Two lifts, 600 mm apart, hang on the front of a 15 mm polypropylene wall in a solvent filling cabinet, and behind each the wall needs a stiffener, 40 a year, so that it doesn't bow when a lift jams at full air pressure and pushes with 483 N, 395 mm in front of the wall's rear face. The stiffener stands between a tub floor, at z = 675 mm by the wall and rising 1° to the rear, and a roof at z = 1890, in an exhaust plenum 395 mm deep whose air must get past it. Hoses in a bundle of up to 21 mm cross one of the two places at z = 1520 and cables in one of 11 mm at z = 1830, both lying 22 mm off the wall, and 4.2 mm earth wires cross at z = 1250 and 1425, their middles 24 and 20 mm off the wall.

A jammed lift bends the wall with 483 N x 0.395 m = 191 N m, and 15 mm of plastic is soft against that. Depth is the cheap cure. A rib 15 mm thick and 100 mm deep has, between its windows, a second moment of 15 x 100³ / 12 = 1.25 million mm⁴, over seven times that of the 600 mm of wall it serves (0.17 million).

I mill it from 15 mm polypropylene sheet, so that it can be welded to the wall, tub and roof. The front edge reaches 3 mm further, into a groove in the wall, and the foot is cut to the tub's slope. Behind the rib, 295 mm of the plenum stay open for the air.

Two upright windows of 70 x 44 mm let hoses and cables through. They begin 10 mm off the wall, round the bundles, and leave 46 mm of unbroken rib behind them. The earth wires pass two 20 mm holes.

The model, in build123d:

```python
"""Wall rib. Keeps the back wall from bowing under a lift; hoses and cables pass its windows. The wall's rear face lies at y = 695."""

import math
from build123d import *

CUT = Mode.SUBTRACT
HEIGHT = 1900
WALL = 10
THICK = 15
CEILING = HEIGHT - WALL
GROOVE = 3
TUB_Y, TUB_Z, TUB_FALL = 100, 665, 1  # the low front edge, and degrees
BACK_Y = 680
PLENUM_Y = BACK_Y + THICK
WALL_RIB_DEPTH = 100
WALL_RIB_WINDOW = (70, 44)
EARTH_RUN_Z, HOSE_RUN_Z, CABLE_RUN_Z = 1250, 1520, 1830  # along the back wall
TIE_H = 22
LIFT_STUDS = ((0, 1130), (0, 1425), (0, 1190))
RIB_WIRE_HOLE = 20


def holes(points, d):
    with Locations(*points):
        Circle(d / 2, mode=CUT)


def slots(points, length, width, rotation=0):
    with Locations(*points):
        SlotOverall(length, width, rotation=rotation, mode=CUT)


def tub_level(y):
    """The height of the tub's floor at y."""
    return TUB_Z + (y - TUB_Y) * math.tan(math.radians(TUB_FALL))


front, rear = PLENUM_Y - GROOVE, PLENUM_Y + WALL_RIB_DEPTH
with BuildPart() as rib:
    with BuildSketch(Plane.YZ):
        Polygon((front, tub_level(front)), (rear, tub_level(rear)), (rear, CEILING), (front, CEILING), align=None)
        slots([(PLENUM_Y + TIE_H + WALL, z) for z in (HOSE_RUN_Z, CABLE_RUN_Z)], *WALL_RIB_WINDOW, 90)
        holes([(PLENUM_Y + RIB_WIRE_HOLE, z) for z in (LIFT_STUDS[1][1], EARTH_RUN_Z)], RIB_WIRE_HOLE)
    extrude(amount=THICK)

result = rib.part
```
